- This plate bridges the two sides of a humanoid robot's pelvis and carries the drive that turns the whole upper body.
- Datum: the drive's vertical axis, and the tops of the two pelvis risers as height zero. x is forward, y left.
- Risers: each top is flat, 40 mm long in x, from y = 40 to 52 mm on either side. Each has M5 threads at x = ±11, y = 45.5 and a 3 mm dowel at x = 0, y = 46, standing 3 mm out.
- Drive: hangs below. Its 76 mm body has a shoulder at height zero, with six M4 threads on a 69 mm circle, the first at 30° from x. A 61 mm nose rises from it.
- Above, a turning plate sweeps at height 12 mm; screw heads must stay under it.
- Shells leave 120 mm in y and 90 mm in x. Their lid lies over the plate, with an 80 mm hole round the drive's axis. Its underside is 7.5 mm up at x = 0 and falls by 1° to front and back.
- Peak loads from the upper body: 112 N m fore and aft, 74 N m sideways, 56 N m of twist.
- 200 a year.

Twelve millimetres lie between the risers and the turning plate, and an M4 head needs four of them. A 6 mm plate leaves 2 mm of air above the heads.

The worst load is 112 N m fore and aft, shared by two risers. Each side twists a section about 52 mm wide: 3 × 56,000 / (52 × 6²) = 90 MPa. 7075 aluminium bears that easily. Only 2 mm of plate is free between drive body and riser, so it stays stiff without ribs. It is milled flat from plate, since 200 a year pay for no die.

A 61 mm bore centres the drive's nose, and six 4.5 mm holes take its screws. The M4 heads stand in the hole of the shells' lid, but the M5 screws into the risers lie under the lid. They are countersunk, since a cap head would reach 11 mm up and hit it. One dowel hole at each end sets the position, so the screws only clamp.

The outline is an octagon, 106 by 78 mm, narrowing to 34 mm at the ends, where only the riser screws and dowels remain.

CAD program (build123d, mm):

```python
"""Pelvis deck. Drawn in the pelvis's frame, whose z = 0 is at the hips' roll axes: the riser tops, the brief's height zero, are at z = 173."""

import math
from types import SimpleNamespace
from build123d import *

SHIN = 440
THIGH = 380
HIP_Y = 135  # roll axis from the middle
HIP_CANT = 25  # the pitch axes dip outward
HIP_FACE = (0, 95, 61)  # middle of the pitch drive's output face
WAIST_FACE = 185  # output face of the waist's yaw drive above the roll axes
SHOULDER_Z = 203  # above the waist cross
SHOULDER_X, SHOULDER_Y = -12, 222
UPPER_ARM = 228
ELBOW_AHEAD = 10
FOREARM = 220
WRIST = 68
NECK_Z = 273  # output face of the neck's yaw drive above the waist cross
NECK_X = 25
LIMB_AXES = {
    "hip pitch": ("pelvis", "hip", HIP_FACE, (0, math.cos(math.radians(HIP_CANT)), -math.sin(math.radians(HIP_CANT))), (-150, 150)),
    "hip roll": ("hip", "hip knuckle", (0, HIP_Y - HIP_FACE[1], -HIP_FACE[2]), (1, 0, 0), (-20, 90)),
    "hip yaw": ("hip knuckle", "thigh", (0, 0, 0), (0, 0, 1), (-40, 90)),
    "knee": ("thigh", "shin", (0, 0, -THIGH), (0, 1, 0), (0, 135)),
    "ankle pitch": ("shin", "ankle cross", (0, 0, -SHIN), (0, 1, 0), (-45, 45)),
    "ankle roll": ("ankle cross", "foot", (0, 0, 0), (1, 0, 0), (-25, 25)),
    "shoulder pitch": ("torso", "shoulder", (SHOULDER_X, SHOULDER_Y, SHOULDER_Z), (0, 1, 0), (-180, 90)),
    "shoulder roll": ("shoulder", "arm root", (0, 0, 0), (1, 0, 0), (-10, 165)),
    "shoulder yaw": ("arm root", "upper arm", (0, 0, 0), (0, 0, 1), (-180, 90)),
    "elbow": ("upper arm", "forearm", (ELBOW_AHEAD, 0, -UPPER_ARM), (0, -1, 0), (0, 130)),
    "wrist twist": ("forearm", "cuff", (0, 0, -FOREARM), (0, 0, 1), (-113, 113)),
    "wrist pitch": ("cuff", "wrist", (0, 0, 0), (0, 1, 0), (-92, 92)),
    "wrist bend": ("wrist", "hand", (0, 0, -WRIST), (1, 0, 0), (-92, 92)),
}
X, Y, Z = Vector(1, 0, 0), Vector(0, 1, 0), Vector(0, 0, 1)


def facing(origin, normal, across=None):
    """A plane by its normal; its x is the link's x where that can be, else its y."""
    normal = Vector(normal)
    return Plane(origin, x_dir=across or (Y if abs(normal.X) > 0.9 else X - normal * normal.X), z_dir=normal)


def outline(*corners):
    """A face through corners (u, v); a third number rounds that corner."""
    spots, edges = [Vector(c[0], c[1]) for c in corners], []
    if sum(a.cross(b).Z for a, b in zip(spots, spots[1:] + spots[:1])) < 0:
        return outline(*corners[::-1])
    turns = []
    for k, (p, c) in enumerate(zip(spots, corners)):
        a, b = (spots[k - 1] - p).normalized(), (spots[(k + 1) % len(spots)] - p).normalized()
        half, r = math.acos(max(a.dot(b), -1)) / 2, sum(c[2:])
        turns.append([p + a * (r / math.tan(half)), p + (a + b).normalized() * (r / math.sin(half) - r), p + b * (r / math.tan(half))] if r else [p])
    for here, there in zip(turns, turns[1:] + turns[:1]):
        edges += [Edge.make_three_point_arc(*here)] if len(here) > 1 else []
        edges += [Edge.make_line(here[-1], there[0])] if (here[-1] - there[0]).length > 1e-6 else []
    return Face(Wire(edges))


def polar(r, angle):
    return r * math.cos(math.radians(angle)), r * math.sin(math.radians(angle))


def top_view(z):
    return Plane.XY.offset(z)


def oblong(u0, u1, v0, v1, r=0):
    return outline((u0, v0, r), (u1, v0, r), (u1, v1, r), (u0, v1, r))


CLEAR = {2: 2.4, 2.5: 2.9, 3: 3.4, 4: 4.5, 5: 5.5, 6: 6.6, 8: 9}
LEAD_IN = 0.3


def spots(way, *points):
    return [facing(p, way) for p in points]


def bolt_circle(plane, d, count, first=0.0):
    return [Plane(plane.from_local_coords((*polar(d / 2, first + k * 360 / count), 0)), plane.x_dir, plane.z_dir) for k in range(count)]


def sink(planes, *corners):
    tool = Solid.revolve(Plane.XZ * outline((0, corners[0][1]), *[(d / 2, z) for d, z in corners], *[(0, corners[-1][1])] * bool(corners[-1][0])), 360, Axis.Z)
    add([tool.moved(p.location) for p in planes], mode=Mode.SUBTRACT)


def drilled(planes, d, depth):
    sink(planes, (d, 0), (d, -depth))


def reamed(planes, d, depth):
    sink(planes, (d, 0), (d, -depth), (0, -depth - 0.3 * d))


def countersunk(planes, m, depth):
    head = round(2.24 * m + 0.05, 1)  # ISO 10642
    sink(planes, (head, 0), (CLEAR[m], (CLEAR[m] - head) / 2), (CLEAR[m], -depth))


LARGE = SimpleNamespace(
    name="Large", d=106, nose=87, shoulder=16, rear=75, bolts=(97, 5, 6), tap=14, studs=(38, 6, 6), dowels=(40, 5, 20, 5, 5.05), pilot=20, flange=(60, 6), seal=(68, 4), thread=(82, 1),
    roller=(50, 80, 13, 64.3), gears=34, ring=70, cam=(28, 0.7), lugs=(71, 5), lip=62, ball=(17, 26, 5), ball_at=49, tube=(14, 12, 13), motor=(85, 23, 34, 63, 0.6, 51, 2.2, 18), coils=37,
    spigot=18, stud_end=21, tube_seal=20, magnet=22, board=87, lid_screw=3, port=(20, 5.5), tie=11, tab=False, sockets=(-36.5, 20), ratio=37, rated=75, peak=150, speed=384, plate=9)
MEDIUM = SimpleNamespace(
    name="Medium", d=76, nose=61, shoulder=12, rear=52, bolts=(69, 4, 6), tap=11, studs=(22, 4, 6), dowels=(24, 3, 14, 3.5, 3.02), pilot=12, flange=(38, 5), seal=(45, 3), thread=(57, 0.75),
    roller=(30, 55, 10, 41.5), gears=27, ring=48, cam=(22, 0.35), lugs=(48, 4), lip=40, ball=(15, 24, 5), ball_at=29.5, tube=(12, 10, 11), motor=(60, 13, 19, 43, 0.6, 33, 1.8, 18), coils=29.5,
    spigot=15, stud_end=11.8, tube_seal=16, magnet=19, board=62, lid_screw=2.5, port=(20, 4.7), tie=8, tab=True, sockets=(-31.5,), ratio=49, rated=27, peak=56, speed=666, plate=6)
SMALL = SimpleNamespace(
    name="Small", d=56, nose=46, shoulder=9, rear=45, bolts=(51, 2.5, 4), tap=8, studs=(18, 3, 4), dowels=(19, 3, 12, 2.5, 3.02), pilot=10, flange=(30, 4), seal=(35, 2.5), thread=(42, 0.5),
    roller=(25, 41, 8, 32), gears=22, ring=36, cam=(16, 0.2), lugs=(33, 3), lip=26, ball=(12, 18, 4), ball_at=23.5, tube=(9, 7, 8), motor=(40, 8, 15.2, 25.5, 0.4, 17, 1.5, 12), coils=25.2,
    spigot=12, stud_end=9.8, tube_seal=13, magnet=16, board=45.5, lid_screw=2, port=(14, 3.3), tie=6.5, tab=True, sockets=(), ratio=63, rated=5.3, peak=15, speed=476, plate=5)
LID = 4
PRESS = 0.02  # of seats that only locate


def length(s):
    return s.rear + LID


def bolts(s, plane):
    return bolt_circle(plane, s.bolts[0], s.bolts[2], 180 / s.bolts[2])


def site(size, origin, out, port, rear=False, clock=0, plate=None):
    """Where a drive sits in the link that carries its housing: output face, its direction, and the way the link cable leaves. rear: bolted on by its rear face."""
    return SimpleNamespace(size=size, plane=Plane(origin, port, out), rear=rear, clock=clock, plate=plate or size.plate)


def seat_face(at):
    """The link's face under the housing's screw heads."""
    s = at.size
    return Plane(at.plane.origin - at.plane.z_dir * (length(s) + at.plate), at.plane.x_dir, -at.plane.z_dir) if at.rear else at.plane.offset(at.plate - s.shoulder)


def housing_seat(at, channel=11, over=0):
    """Pilot bore and screw holes in a link's ring; behind a drive also a channel for its plugs, which runs so far past the housing and so high over the seat."""
    s, face, c = at.size, seat_face(at), LEAD_IN
    sink([face], (s.nose, 0), (s.nose, c - at.plate), (s.nose + 2 * c, -at.plate))
    drilled(bolts(s, face), CLEAR[s.bolts[1]], at.plate)
    if at.rear:
        extrude(face.offset(-at.plate - over) * oblong(-(s.d / 2 + 4) * s.tab, s.d / 2 + channel, -s.port[0] / 2, s.port[0] / 2, s.port[0] / 2 - 0.5), min(s.port[1], at.plate - 1.7) + over, dir=face.z_dir, mode=Mode.SUBTRACT)


HIP_WAY = Vector(LIMB_AXES["hip pitch"][3])
HIP_PLANE = Plane((0, 0, 0), x_dir=-X, z_dir=HIP_WAY)  # y runs up the canted face
ROLL_AT = Vector(LIMB_AXES["hip roll"][2])
KNEE_AT, ELBOW_AT = Vector(0, 0, -THIGH), Vector(ELBOW_AHEAD, 0, -UPPER_ARM)
TWIST_FACE = 130  # the forearm's twist drive, below the elbow
ROLL_FACE, YAW_FACE, KNEE_FACE = 48, -151, -20
SHOULDER_FACE, ARM_ROLL_FACE, ARM_YAW_FACE, ELBOW_FACE, WRIST_FACE = 160, 15, -112, -24, 26
CALF_UPPER = (-6, -170)
CALF_LOWER = (14.5, -252)
CALF_FACE = 19
WAIST_DRIVE_Z, WAIST_DRIVE_Y = 100, 37
RISER_TOP = WAIST_FACE - MEDIUM.shoulder
RISER_BOLTS = [(x, 45.5) for x in (-11, 11)]
PIN, PIN_OUT = (3, 10), 3  # the dowels that locate the frames on each other, and how far they stand out
RISER_PINS = [(0, 46)]
SITES = {
    "waist yaw": site(MEDIUM, (0, 0, WAIST_FACE), Z, X),
    "waist": site(MEDIUM, (0, WAIST_DRIVE_Y, WAIST_DRIVE_Z), -Y, X),
    "neck yaw": site(SMALL, (NECK_X, 0, NECK_Z), Z, X, clock=90),
    "neck pitch": site(SMALL, (0, -WRIST_FACE, 0), -Y, -Z, rear=True),
    "hip pitch": site(LARGE, HIP_FACE, HIP_WAY, -X, clock=30),
    "hip roll": site(LARGE, ROLL_AT + X * ROLL_FACE, X, HIP_PLANE.y_dir - HIP_WAY, clock=-20),
    "hip yaw": site(LARGE, (0, 0, YAW_FACE), -Z, X, rear=True, clock=90),
    "knee": site(LARGE, KNEE_AT + Y * KNEE_FACE, -Y, Z),
    "upper calf": site(MEDIUM, (CALF_UPPER[0], CALF_FACE, CALF_UPPER[1]), Y, Z),
    "lower calf": site(MEDIUM, (CALF_LOWER[0], -CALF_FACE, CALF_LOWER[1]), -Y, Z),
    "shoulder pitch": site(MEDIUM, (SHOULDER_X, SHOULDER_FACE, SHOULDER_Z), Y, X),
    "shoulder roll": site(MEDIUM, (ARM_ROLL_FACE, 0, 0), X, -Z, rear=True, plate=8),
    "shoulder yaw": site(MEDIUM, (0, 0, ARM_YAW_FACE), -Z, -X, rear=True, plate=10),
    "elbow": site(MEDIUM, ELBOW_AT + Y * ELBOW_FACE, -Y, Z, rear=True),
    "wrist twist": site(SMALL, (0, 0, -TWIST_FACE), -Z, -Y, rear=True, plate=10),
    "wrist pitch": site(SMALL, (0, -WRIST_FACE, 0), -Y, Z, rear=True),
    "wrist bend": site(SMALL, (WRIST_FACE, 0, 0), X, Z, rear=True),
}


def both_sides(points, z, way=Z):
    return spots(way, *[(x, k * y, z) for k in (1, -1) for x, y in points])


def pin_holes(planes, through=None):
    drilled(planes, PIN[0] + PRESS, through) if through else reamed(planes, PIN[0] + PRESS, PIN_OUT + 0.5)


with BuildPart() as deck:
    with BuildSketch(top_view(RISER_TOP)):
        add(outline(*[(x * k, y * k, r) for k in (1, -1) for x, y, r in ((39, -22, 20), (39, 22, 20), (17, 53, 6), (-17, 53, 6))]))
    extrude(amount=MEDIUM.plate)
    housing_seat(SITES["waist yaw"])
    countersunk(both_sides(RISER_BOLTS, RISER_TOP + MEDIUM.plate), 5, MEDIUM.plate)
    pin_holes(both_sides(RISER_PINS, RISER_TOP, -Z), MEDIUM.plate)

result = deck.part
```
